We need the roof and nose of a forklift's left front leg. It keeps feet off the wheel and closes the leg into a stiff box. Axes are x rearward, y right and z up.

1. Side plates have inner faces at y −377 and −472. The outer one turns inward by 28° at x 431, with an inside radius of 25 mm, and meets the body at (491, −440).
2. The bulkhead's face is at x 464. A floor plate closes the leg below, at z 62 to 82.
3. The plates' upper edges are at z 150 back from x 81, slope to (20, 112), then drop to z 53. Stay flush with them.
4. The wheel is 140 mm in diameter, centred at x 105, z 70. It must run free.
5. A light scanner bracket will be welded on top near x 325, y −437.
6. The wheel pushes up with 12.1 kN.

Build rate: 150 a year, for indoor trucks.

The space between wheel and roofline decides the thickness. The tyre's top is at z 140 and the roof may not pass z 150. A 6 mm sheet leaves 4 mm above the tyre and about 4.6 mm under the slope; 10 mm would touch.

Strength allows it. The leg's moment at x 464 is 12.1 kN × 359 mm = 4.3 kN m. If this roof, 78 mm wide there, and the floor 75 mm below took all of it, the roof would see 57.9 kN / (78 × 6) mm² = 124 MPa. S355 has ample reserve.

Roof, slope and nose are one laser-cut piece with two bends of 8 mm inside radius. That avoids two weld seams across the front, where the leg meets knocks.

The sheet lies between the side plates, and its outer edge follows the outer plate's 28° turn to the body. Welds along both edges then close the box.

The part in CadQuery (millimetres):

```python
"""Left hood."""

import math
import cadquery as cq


def cosd(angle):
    return math.cos(math.radians(angle))


def tand(angle):
    return math.tan(math.radians(angle))


def beside(path, by):
    """The open path moved to its left."""
    ways = [(cq.Vector(*b) - cq.Vector(*a)).normalized() for a, b in zip(path, path[1:])]
    lefts = [cq.Vector(-w.y, w.x) for w in ways]
    mitres = [(a + b) * (1 / (1 + a.dot(b))) for a, b in zip([lefts[0], *lefts], [*lefts, lefts[-1]])]
    return [(p[0] + by * m.x, p[1] + by * m.y) for p, m in zip(path, mitres)]


BODY_Y = 440
CORNER_R = 25
BULK_X = 464
WALL_X = 745
LEG_Y, CHEEK_T, HOOD_T, LEG_TOP = (362, 487), 15, 6, 150
LEG_NOSE, LEG_KNEE, LEG_TAIL_ANGLE = [(20, 53), (20, 112), (81, LEG_TOP)], 435, 28
BEND_R = 8  # inside radius of the folds


def leg_tail(inset):
    """The outer side plate in plan: straight, then bent in until its inner face meets the body."""
    run = (LEG_Y[1] - BODY_Y - CHEEK_T * cosd(LEG_TAIL_ANGLE)) / tand(LEG_TAIL_ANGLE)
    return beside([(0, -LEG_Y[1]), (LEG_KNEE, -LEG_Y[1]), (LEG_KNEE + run, run * tand(LEG_TAIL_ANGLE) - LEG_Y[1])], inset)


def make_left_hood():
    start, knee, end = leg_tail(CHEEK_T)
    inner = -LEG_Y[0] - CHEEK_T

    # folded sheet, seen from the side
    outside = [(WALL_X, LEG_TOP), *LEG_NOSE[::-1]]
    inside = beside(outside, HOOD_T)
    sheet = cq.Workplane("XZ").polyline(outside + inside[::-1]).close().extrude(LEG_Y[1])
    for corners, radius in ((outside[1:-1], BEND_R + HOOD_T), (inside[1:-1], BEND_R)):
        for x, z in corners:
            sheet = sheet.edges(cq.selectors.NearestToPointSelector((x, -LEG_Y[1] / 2, z))).fillet(radius)

    seen_from_above = [start, knee, end, (BULK_X, -BODY_Y), (BULK_X, inner), (0, inner)]
    plan = (
        cq.Workplane("XY")
        .polyline(seen_from_above)
        .close()
        .extrude(LEG_TOP + 1)
        .edges(cq.selectors.NearestToPointSelector((*knee, (LEG_TOP + 1) / 2)))
        .fillet(CORNER_R)
    )
    return sheet.intersect(plan)


result = make_left_hood()
```
